The frame of a hand-turned indexing head for milling, among chips and coolant; 600 a year. Positions are from the spindle axis and the back face, seen from the chuck.
- Table: 16 mm T-slots 100 mm apart, M14 bolts, two 16 mm keys. It stands on a foot 150 ± 0.05 mm down, or on its back.
- Spindle: journals 96 mm at depth 39–53 and 146 mm at 98–109, end thrust at 39 and 109, a 139 mm wheel between. A 163.7 mm cover turns at the back.
- Cut: 2,000 N, 149.5 mm ahead of the front journal's middle.
- Worm sleeve: 44 mm, level, 80 up, depth 66, ending 145 right.
- Handwheel on the worm: 120 mm, 80 up, depth 62, its rim 208 to 224 right. It must clear the table when the head stands on its back.
- Brake shoes: 28 mm, passing 69 below, depth 83.5, rising 30° rightward.
- Plunger sleeve: 24 mm, radial, 45° down right, depth 29.5, 85 to 143.5 out.
- Plunger's pinion shaft: 20 mm, parallel to the spindle, 99.3 right, 76 down.

One frame has to serve both ways up and hold worm, plunger and brake true to the spindle. It is sand cast in iron: at 600 a year a pattern pays, and oiled iron is a good bearing in itself.

The foot and the back are both machined, square to each other, so nothing has to tilt. Each has a 16 mm key groove, 5 mm deep. Bolt slots are 18 mm wide. The foot's side slots start 95 mm out, to reach the neighbouring T-slots. Two lugs take the bolts when it stands on its back.

The journals' middles are 57.5 mm apart, so the cut puts 2,000 × 207 / 57.5 = 7.2 kN on the front one. Over 146 × 11 mm that is 4.5 MPa, modest at hand speed. The 146 mm bore runs back to the 14 mm rear web, so the 139 mm wheel goes in from the front with the spindle. Barrel, foot and lugs have 1 degree of draft, both ways from a parting 30 mm ahead of the back face. The worm housing and the brake boss stand ahead of that parting and can't draw, so cores must form their backs.

The part in build123d (millimetres):

```python
"""Body. z runs forward along the spindle axis, from 10 mm ahead of the back face; x is right and y up, seen from the chuck."""

from functools import cache
from math import atan2, cos, degrees, radians, sin, tan
from build123d import *

EDGE = 0.5
COARSE = {4: 0.7, 5: 0.8, 6: 1, 8: 1.25, 10: 1.5, 12: 1.75}


def polar(r, angle, aside=0):
    a = radians(angle)
    return r * cos(a) - aside * sin(a), r * sin(a) + aside * cos(a)


def up(z):
    return Pos(0, 0, z)


def radial(angle, aside, z):
    """A frame whose z axis lies across the piece's, at that angle and so far beside it."""
    return Rot(0, 0, angle) * Pos(0, aside, z) * Rot(0, 90, 0)


def steps(z, *lands, bore=False, edge=EDGE):
    """The outline (r, z) of a shaft or bore from z upward, edges broken. A land is (d, end) or a cone (d, d, end)."""
    air = 1000 if bore else 0
    corners, outline = [Vector(air, z)], []
    for *d, end in lands:
        corners += [p for p in (Vector(d[0] / 2, z), Vector(d[-1] / 2, end)) if p != corners[-1]]
        z = end
    corners.append(Vector(air, z))
    for a, b, c in zip(corners, corners[1:], corners[2:]):
        u, v = (b - a).normalized(), (c - b).normalized()
        outline += [b - u * edge, b + v * edge] if u.cross(v).Z * (-1 if bore else 1) > 0.9 else [b]
    return [(round(p.X, 4), round(p.Y, 4)) for p in outline]


CENTRE_H = 150
FRONT = 99
BACK = -10  # the face it lies on with the spindle upright, behind the handwheel's rim
BARREL_D, BROW_Z, PARTING, DRAFT, STOCK, BLEND = 222, 93, 20, 1, 3, 4
FOOT_W, FOOT_H, FOOT_Z, PEDESTAL_W, PEDESTAL_Z = 222, 17, (13, 160), 148, (4, 88)
DIP_X, DIP_W, DIP_H, DIP_Z = 60, 62, 7, 135
RIB_X, RIB_W, RIB_H, RIB_Z = 62, 16, 60, 134
VAULT_W, VAULT_H, VAULT_Z = 96, 16, 48
PAD_W, PAD_TOP, PAD_Z, LUG_Z, LUG_X, LUG_TIP, LUG_ROOT = 72, 130, 23.5, 21, 153, 22, (88, 56)
SLOT_W, NUT_SEAT, SEAT_H, LUG_SLOT = 18, (36, 12, 3.2), 12.5, 133  # for M14 or M16 table bolts
FOOT_SLOTS = [((95, 97), (130, 97)), ((-95, 97), (-130, 97)), ((0, 142), (0, 180))]  # round end, open end
KEY_W = 16
KEY_H = 10
KEY_Z = (28, 112)
BACK_KEY_X, KEY_THREAD = 103, 13  # the keys are moved to the back face for work with the spindle upright
JOURNAL_D, TAIL_D, WEB, RECESS_D = 146, 96, (29, 43), 164
BODY_BORE = steps(BACK, (RECESS_D, WEB[0]), (TAIL_D, WEB[1]), (JOURNAL_D, FRONT), bore=True)
OILER_D, OIL_WAY, OILER_X, OILER_R, SPOT_FACE, SPOT_BOSS = 6, 5, 104, (30, 108), 10, 40
OIL_DEPTHS = (12, 38, 62, 38)  # to the sleeve, the worm wheel, the tail journal and the front journal
FRONT_OIL_A, FRONT_OIL_Z, OIL_RING_R, OIL_RING_W, OIL_RING_DEEP = 160, 92, 84, 4, 1  # the front oil way also fills a groove in the thrust face
VERNIER_W = 32
VERNIER_L = 18
VERNIER_T = 4
VERNIER_HOLES = [(-10, 12), (10, 12)]
VERNIER_SEAT = (VERNIER_W + 12, 2 * VERNIER_L + 2, 5.5)
MODULE = 1.5
TEETH = 90
WORM_D = 25
WORM_Y = (MODULE * TEETH + WORM_D) / 2
WORM_Z = 52
ECCENTRIC = 4
SLEEVE_D = 44
WORM_ROOM = (39, -22)
HOUSING_D, HOUSING_X, LOCK_X, LOCK_BOSS = (56, 68), 145, 124, (22, 37)
SLEEVE_X = 46
STOP_D, STOP_L, STOP_FLAT, STOP_DROP = 6, (10, 6), 12, 15
STOP_SPOT = STOP_FLAT + sum(STOP_L)
STOP_BOSS = 14
KEEPER, KEEPER_X, KEEPER_DROP, KEEPER_SPOT = (8, 40), 136, 20.5, 22  # a pin across a groove of the sleeve takes the worm's outward thrust
BRAKE_Z = 73.5
FLANGE_D = 212
SCALE_D = 214
PLUNGER_A, PLUNGER_Z, PLUNGER_BOSS = -45, 19.5, (38, 160)
PLUNGER_D = 18
GUIDE_D = 24
GUIDE_R = (85, 143.5)
CAP_THREAD = (27, 1.5)
CAP_L = 16
GUIDE_MOUTH = 18.5
RACK_MODULE, RACK_PINION, PINION_Z = 1, 17, (10, 26)
INDEX_R = 124
INDEX_D = 20
INDEX_BOSS = (38, 6, 68)
INDEX_OFF = PLUNGER_D / 2 + RACK_MODULE * (RACK_PINION / 2 - 1)
INDEX_AT, INDEX_FLOOR = polar(INDEX_R, PLUNGER_A, INDEX_OFF), PINION_Z[0] - 0.5
LATCH_Z = 52
BRAKE_A = 30
BRAKE_OFF = 73
BRAKE_BOSS = (38, 94)
BRAKE_FLOOR = -63
SHOE_D = 28
SHOE_AT = (0, 4)  # the shoes lie nearer the spindle than their screw: they can't spin, and meet the cone at 30 degrees, too steep to stick
FLIP = Rot(180, 0, 0)
SLEEVE_AXIS = radial(0, WORM_Y, WORM_Z + ECCENTRIC)
BRAKE_AXIS, PLUNGER_AXIS = radial(BRAKE_A, -BRAKE_OFF, BRAKE_Z), radial(PLUNGER_A, 0, PLUNGER_Z)
LOCK_AXIS = Pos(LOCK_X, WORM_Y, WORM_Z + ECCENTRIC) * Rot(-90, 0, 0)
STOP_AXIS = Pos(LOCK_X, WORM_Y - STOP_DROP, WORM_Z + ECCENTRIC)
LATCH_AXIS = Pos(*INDEX_AT) * radial(0, 0, LATCH_Z)
KEEPER_AT = Pos(KEEPER_X, WORM_Y - KEEPER_DROP, WORM_Z + ECCENTRIC - KEEPER_SPOT) * FLIP
OILERS = [Pos(OILER_X, WORM_Y, WORM_Z + ECCENTRIC + OILER_R[0]),
          *(radial(a, 0, z) * up(OILER_R[1]) for a, z in ((180, WORM_Z), (180, sum(WEB) / 2), (FRONT_OIL_A, FRONT_OIL_Z)))]
BACK_KEYS = [Pos(side * BACK_KEY_X, 0, BACK + KEY_H / 2) * FLIP for side in (1, -1)]
KEYS = [Pos(0, KEY_H / 2 - CENTRE_H, z) * Rot(90, 0, 0) for z in KEY_Z]
NUT_SEATS = [Pos(x, SEAT_H + NUT_SEAT[1] / 2 - CENTRE_H, z) * Rot(0, degrees(atan2(to_x - x, to_z - z)), 0) * up(-16)
             for (x, z), (to_x, to_z) in FOOT_SLOTS]
VERNIER_AT = Location(Plane((VERNIER_T - SCALE_D / 2, 0, FRONT), (0, 1, 0), (-1, 0, 0)))


def turned(outside, bore=None, mode=Mode.ADD, at=(0, 0)):
    with BuildSketch(Plane.XZ) as half:
        Polygon(*outside, *(bore or [(0, outside[0][1]), (0, outside[-1][1])])[::-1], align=None)
    revolve(Pos(*at) * half.sketch, Pos(*at).z_axis, mode=mode)


def rod(d, z0, z1, *places, mode=Mode.ADD):
    with Locations(*places or [(0, 0)]), Locations(up((z0 + z1) / 2)):
        Cylinder(d / 2, abs(z1 - z0), mode=mode)


def hole(d, z0, z1, *places):
    rod(d, z0, z1, *places, mode=Mode.SUBTRACT)


def tapped(d, depth, *mouths):
    """Blind threads, with two pitches of drilled hole under them."""
    hole(d, -depth, 0, *mouths)
    hole(round(d - COARSE[d], 1), -depth - 2 * COARSE[d], 0, *mouths)


def drafted(sketch, back, front):
    """A cast shape that draws both ways from the parting."""
    face = sketch.face()
    for z, start in ((front, face), (back, -face)):
        if z != PARTING:
            extrude(up(PARTING) * start, abs(z - PARTING), taper=DRAFT)


def blend(part, r=BLEND):
    fillet(part.edges(Select.NEW), r)


@cache
def body_casting():
    """The outside of the body as cast, with stock on the faces that are machined."""
    sole, r, slope = -CENTRE_H, BARREL_D / 2, tan(radians(DRAFT))
    standing = (Align.CENTER, Align.MIN)
    with BuildSketch() as pedestal, Locations((0, sole + 5)):
        Rectangle(PEDESTAL_W, CENTRE_H / 2, align=standing)
    with BuildSketch() as foot, Locations((0, sole - STOCK - 2)):
        RectangleRounded(FOOT_W, FOOT_H + STOCK + 2, BLEND, align=standing)
    with BuildPart() as pad:
        with BuildSketch(mode=Mode.PRIVATE) as outline:
            RectangleRounded(PAD_W, PAD_TOP, BLEND + 2, align=standing)
        drafted(outline.sketch, BACK - STOCK, PAD_Z)
        fillet(pad.faces().sort_by(Axis.Z)[-1].edges(), BLEND - 1)
    with BuildSketch() as lugs:
        half = [(LUG_X, LUG_TIP), LUG_ROOT, (-LUG_ROOT[0], LUG_ROOT[1]), (-LUG_X, LUG_TIP)]
        Polygon(*half, *[(-x, -y) for x, y in half], align=None)
        fillet(lugs.vertices(), 2 * BLEND)
    with BuildSketch() as boss, Locations(INDEX_AT):
        Circle(INDEX_BOSS[0] / 2)
    with BuildSketch() as web:
        SlotCenterPoint(0.9 * Vector(INDEX_AT), INDEX_AT, INDEX_BOSS[0] - 4)
    with BuildPart() as part:
        turned([(r - (PARTING - BACK + STOCK) * slope, BACK - STOCK), (r, PARTING), (r - (BROW_Z - PARTING) * slope, BROW_Z),
                (FLANGE_D / 2, FRONT + STOCK)])
        with Locations(SLEEVE_AXIS * Rot(0, 0, -90)):
            Cone(HOUSING_D[0] / 2, HOUSING_D[1] / 2, HOUSING_X + STOCK, align=(Align.CENTER, *standing))
        blend(part, BLEND + 2)
        rod(LOCK_BOSS[0], 0, LOCK_BOSS[1] + STOCK, LOCK_AXIS)
        blend(part)
        rod(BRAKE_BOSS[0], 0, BRAKE_BOSS[1] + STOCK, BRAKE_AXIS)
        blend(part)
        drafted(pedestal.sketch, *PEDESTAL_Z)
        blend(part)
        with BuildSketch(Plane.XY.offset(PEDESTAL_Z[1])), Locations((0, sole + FOOT_H)):
            RectangleRounded(VAULT_W, 2 * VAULT_H, 2 * BLEND)
        extrude(amount=VAULT_Z - PEDESTAL_Z[1], taper=2 * DRAFT, mode=Mode.SUBTRACT)
        add(pad.part)
        blend(part)
        for shape, span in ((lugs, (BACK - STOCK, LUG_Z)), (foot, FOOT_Z), (boss, INDEX_BOSS[1:])):
            drafted(shape.sketch, *span)
            blend(part)
        rod(PLUNGER_BOSS[0], 0, PLUNGER_BOSS[1] + STOCK, radial(PLUNGER_A, 0, PARTING))
        blend(part, BLEND - 1)
        drafted(web.sketch, INDEX_BOSS[1] + 1, INDEX_BOSS[2] - 1)
        with Locations(STOP_AXIS):
            Cone(STOP_BOSS / 2 + 1, STOP_BOSS / 2, STOP_SPOT + 2, align=(Align.CENTER, *standing))
        for side in (1, -1):
            for z, w, h in ((PEDESTAL_Z[1] - 2, RIB_W, RIB_H), (RIB_Z, RIB_W - 3, FOOT_H - 3)):
                with BuildSketch(Plane.XY.offset(z)), Locations((side * RIB_X, sole)):
                    RectangleRounded(w, h, BLEND, align=standing)
            loft()
            for z, w, h in ((DIP_Z, DIP_W - 6, FOOT_H - 1), (FOOT_Z[1], DIP_W, DIP_H)):
                with BuildSketch(Plane.XY.offset(z)), Locations((side * DIP_X, sole + h)):
                    RectangleRounded(w, 30, 3 * BLEND, align=standing)
            loft(mode=Mode.SUBTRACT)
    return part.part


with BuildPart() as part:
    add(body_casting())
    split(bisect_by=Plane.XY.offset(BACK))
    split(bisect_by=Plane.XZ.offset(CENTRE_H), keep=Keep.BOTTOM)
    hole(BARREL_D, FRONT, FRONT + 2 * STOCK)
    turned(BODY_BORE, mode=Mode.SUBTRACT)
    # Foot and back: bolt slots, nut seats and key grooves
    with BuildSketch(Plane.XZ.offset(CENTRE_H)):
        for end, mouth in FOOT_SLOTS:
            SlotCenterPoint(mouth, end, SLOT_W)
    extrude(amount=-FOOT_H, mode=Mode.SUBTRACT)
    with BuildSketch(*map(Plane, NUT_SEATS)):
        RectangleRounded(*NUT_SEAT)
    extrude(amount=NUT_SEAT[0], mode=Mode.SUBTRACT)
    with Locations((0, -CENTRE_H)):
        Box(KEY_W, KEY_H, 2 * FOOT_Z[1], mode=Mode.SUBTRACT)
    with Locations(up(BACK)):
        Box(2 * LUG_X, KEY_W, KEY_H, mode=Mode.SUBTRACT)
    tapped(6, KEY_THREAD, *KEYS, *BACK_KEYS)
    with BuildSketch():
        for side in (1, -1):
            SlotCenterPoint((side * LUG_X, 0), (side * LUG_SLOT, 0), SLOT_W)
    extrude(amount=LUG_Z, both=True, mode=Mode.SUBTRACT)
    # Worm housing
    hole(HOUSING_D[1] + 4, HOUSING_X, HOUSING_X + 2 * STOCK, SLEEVE_AXIS)
    hole(SLEEVE_D, SLEEVE_X - 6, HOUSING_X, SLEEVE_AXIS)
    hole(*WORM_ROOM, HOUSING_X, SLEEVE_AXIS)
    hole(2 * LOCK_BOSS[0], LOCK_BOSS[1], LOCK_BOSS[1] + 2 * STOCK, LOCK_AXIS)
    hole(8, 0, LOCK_BOSS[1], LOCK_AXIS)
    hole(STOP_D, STOP_FLAT - 5, STOP_SPOT, STOP_AXIS)
    hole(SPOT_FACE, 0, 10, STOP_AXIS * up(STOP_SPOT), KEEPER_AT, *OILERS)
    hole(KEEPER[0], -KEEPER[1] - 0.5, 0, KEEPER_AT)
    # Oil ways
    hole(OILER_D, -OILER_D, 0, *OILERS)
    for oiler, depth in zip(OILERS, OIL_DEPTHS):
        hole(OIL_WAY, -depth, 0, oiler)
    hole(OIL_RING_W - 1, FRONT_OIL_Z, FRONT, polar(OIL_RING_R, FRONT_OIL_A))
    turned(*[[(OIL_RING_R + side * OIL_RING_W / 2, z) for z in (FRONT - OIL_RING_DEEP, FRONT)] for side in (1, -1)], Mode.SUBTRACT)
    # Brake
    hole(SPOT_BOSS, BRAKE_BOSS[1], BRAKE_BOSS[1] + 2 * STOCK, BRAKE_AXIS)
    hole(SHOE_D, BRAKE_FLOOR, BRAKE_BOSS[1], BRAKE_AXIS * Pos(*SHOE_AT))
    # Plunger and its pinion shaft
    hole(SPOT_BOSS, PLUNGER_BOSS[1], PLUNGER_BOSS[1] + 40, PLUNGER_AXIS)
    hole(GUIDE_MOUTH, RECESS_D / 2 - 3, PLUNGER_BOSS[1], PLUNGER_AXIS)
    hole(GUIDE_D, GUIDE_R[0], PLUNGER_BOSS[1], PLUNGER_AXIS)
    hole(CAP_THREAD[0] - CAP_THREAD[1], PLUNGER_BOSS[1] - CAP_L - 6, PLUNGER_BOSS[1], PLUNGER_AXIS)
    hole(CAP_THREAD[0], PLUNGER_BOSS[1] - CAP_L - 3, PLUNGER_BOSS[1], PLUNGER_AXIS)
    hole(INDEX_D, INDEX_FLOOR, INDEX_BOSS[2], INDEX_AT)
    hole(8, 0, INDEX_BOSS[0] / 2, LATCH_AXIS)
    # Seat of the vernier
    with BuildSketch(Plane(VERNIER_AT)):
        RectangleRounded(*VERNIER_SEAT)
    extrude(amount=10, mode=Mode.SUBTRACT)
    tapped(4, 8, *[VERNIER_AT * Pos(*p) for p in VERNIER_HOLES])

result = part.part
```
